- Holds four cell samples apart over one shared cover glass, for viewing from below. 500,000 a year.
- Datum: bench plane, dish axis.
- Stage adapter: 35 mm across, within 0.5; rim at 10 mm.
- Cover glass: 24 mm disc, 0.160 to 0.190 mm thick, sealed on from below. Its underside stays at least 0.1 mm off the bench and at most 0.1 mm above the surface round it, out to 14 mm radius.
- Per compartment: at least 1.7 cm² of floor, 0.6 cm² of clear glass, 1.3 ml. Compartments must be identifiable.
- Lid: three lugs, 0.9 mm wide, rest on the rim; its skirt is 36.5 mm inside at rim height.
- Stacking: stands on a flat lid inside a bead 35.3 mm in bore and 0.5 mm high.
- 10 N pinch; 4 to 40 °C; culture medium, ethanol wipes.

Four leak-free compartments call for wall, floor and divider in one piece: clear medical polystyrene, injection moulded.

The divider is 1.5 mm thick at the foot and 1 mm at the top, which gives it draft. It bridges a 20.5 mm window, and its underside lies in one plane with the ring land, so a single film can seal the glass and all four quarters. Four 0.1 mm seats set that film's thickness, leaving it room to shear as plastic and glass expand differently.

The recess is 25 mm across, leaving a 0.5 mm gutter for spare adhesive, and 0.3 mm deep, which brings the glass almost flush. A foot ring 0.25 mm high then lifts it off the bench. At 32 mm mean diameter, the ring stays outside the objective's zone and inside the bead below.

The wall is 34.8 mm across at the foot, leaving play in the bead. The gate sits in a dimple under one arm, where the ring is broken. One to four ticks in the dry underside identify the compartments.

CAD program (build123d, mm):

```python
"""Dish."""

from math import asin, atan2, degrees, radians, tan
from build123d import *

DISH_D = 35.0  # at the rim
DISH_H = 10.0
OUTSIDE_DRAFT = 0.6
INSIDE_DRAFT = 1.0
BORE_D = 33.0  # at the floor
FLOOR = 1.0
RIM_WALL = 0.7  # above the divider
RIM_R = 0.25
HEEL_R = 0.15  # wall to underside; small, so that the bead of a lid below catches it
CORNER_R = 0.6  # floor to wall
DIVIDER_H = 8.5  # about 1.5 ml a compartment
DIVIDER_TOP = 1.0
DIVIDER_FOOT = 1.5
BLEND_R = 0.5
WINDOW_D = 20.5
WINDOW_DRAFT = 10.0
RECESS_D = 25.0  # the gutter round the glass takes spare adhesive
RECESS_DEPTH = 0.3  # the glass ends just inside the floor's underside, depth
RING_D = 32.0
RING_W = 0.6
RING_H = 0.25  # keeps the glass off the bench and off the lid below, height
RING_R = 0.15
COMPARTMENTS = 4
FIRST_MARK = 135.0
MARK_AT = 14.0  # radius
TICK_L = 1.8
TICK_W = 0.3
TICK_PITCH = 0.7
TICK_DEPTH = 0.1
GLASS_D = 24.0
BOND = 0.1  # film on the ring and cross lands, set by the seats that the glass lies on
SEAT_D = 0.6  # one where each arm meets the ring land, with adhesive all round it
GATE_GAP = 7.0
DISH_GATE = (-RING_D / 2, 0)  # under an arm of the divider, the thickest wall
DIMPLE_D = 1.6  # the gate's face is its floor, so a vestige stays clear of the bench
DIMPLE_DEPTH = 0.1
DETAIL_DRAFT = 10.0
HEEL_D = DISH_D - 2 * (DISH_H - RING_H) * tan(radians(OUTSIDE_DRAFT))
FLOOR_Z = RING_H + FLOOR
LAND_Z = RING_H + RECESS_DEPTH
STANDING = (Align.CENTER, Align.CENTER, Align.MIN)


def lean(height, angle):
    """How far a face at this angle to the upright moves over this height."""
    return height * tan(radians(angle))


def open_ring(diameter, width, gate):
    """A narrow ring with round ends, open at the gate."""
    half_gap = degrees(asin((GATE_GAP + width) / diameter))
    start = degrees(atan2(gate[1], gate[0])) + half_gap
    with BuildSketch(mode=Mode.PRIVATE) as ring:
        with BuildLine(mode=Mode.PRIVATE):
            path = CenterArc((0, 0), diameter / 2, start, 360 - 2 * half_gap)
        SlotArc(path, width)
    return ring.sketch


ledge_r = BORE_D / 2 + lean(DIVIDER_H - FLOOR_Z, INSIDE_DRAFT)
mouth_r = DISH_D / 2 - RIM_WALL
with BuildPart() as dish:
    # Wall and floor, with the recess for the glass
    with BuildSketch(Plane.XZ) as section:
        Polygon((RECESS_D / 2 + lean(RECESS_DEPTH, DETAIL_DRAFT), RING_H), (HEEL_D / 2, RING_H),
                (DISH_D / 2, DISH_H), (mouth_r, DISH_H),
                (mouth_r - lean(DISH_H - DIVIDER_H, INSIDE_DRAFT), DIVIDER_H), (ledge_r, DIVIDER_H),
                (BORE_D / 2, FLOOR_Z), (WINDOW_D / 2 + lean(FLOOR_Z - LAND_Z, WINDOW_DRAFT), FLOOR_Z),
                (WINDOW_D / 2, LAND_Z), (RECESS_D / 2, LAND_Z), align=None)
        fillet(section.vertices().group_by(Axis.Y)[-1], RIM_R)
        fillet(section.vertices().sort_by_distance((HEEL_D / 2, RING_H))[0], HEEL_R)
        fillet(section.vertices().sort_by_distance((BORE_D / 2, FLOOR_Z))[0], CORNER_R)
    revolve(axis=Axis.Z)
    # Divider: it bridges the window, and its underside is the cross land
    for plane in (Plane.XZ, Plane.YZ):
        with BuildSketch(plane):
            Polygon((-DIVIDER_FOOT / 2, LAND_Z), (DIVIDER_FOOT / 2, LAND_Z),
                    (DIVIDER_TOP / 2, DIVIDER_H), (-DIVIDER_TOP / 2, DIVIDER_H), align=None)
        extrude(amount=mouth_r, both=True)
    # Blends where the arms meet each other and the wall; these run on round the corner and along the floor
    upright = [e for e in dish.edges() if abs(e.bounding_box().max.Z - DIVIDER_H) < 0.01
               and e.bounding_box().size.Z > DIVIDER_H / 2
               and min(abs(e.center().X), abs(e.center().Y)) > DIVIDER_TOP / 2]
    fillet(upright, BLEND_R)
    # Foot ring
    extrude(Pos(0, 0, RING_H) * open_ring(RING_D, RING_W, DISH_GATE), RING_H, dir=(0, 0, -1), taper=DETAIL_DRAFT)
    fillet(dish.edges().group_by(Axis.Z)[0], RING_R)
    # Seats for the glass
    with Locations((0, 0, LAND_Z - BOND)), PolarLocations((WINDOW_D + GLASS_D) / 4, COMPARTMENTS):
        Cone(SEAT_D / 2, SEAT_D / 2 + lean(BOND, DETAIL_DRAFT), BOND, align=STANDING)
    # Marks, in the dry side of the floor
    with BuildSketch(Plane.XY.offset(RING_H)):
        for k in range(COMPARTMENTS):
            with PolarLocations(MARK_AT, 1, FIRST_MARK - k * 360 / COMPARTMENTS), \
                    GridLocations(0, TICK_PITCH, 1, k + 1):
                SlotOverall(TICK_L, TICK_W)
    extrude(amount=TICK_DEPTH, taper=DETAIL_DRAFT, mode=Mode.SUBTRACT)
    # Dimple for the gate
    with Locations((*DISH_GATE, RING_H)):
        Cone(DIMPLE_D / 2, DIMPLE_D / 2 - lean(DIMPLE_DEPTH, DETAIL_DRAFT), DIMPLE_DEPTH, align=STANDING,
             mode=Mode.SUBTRACT)

result = dish.part
```
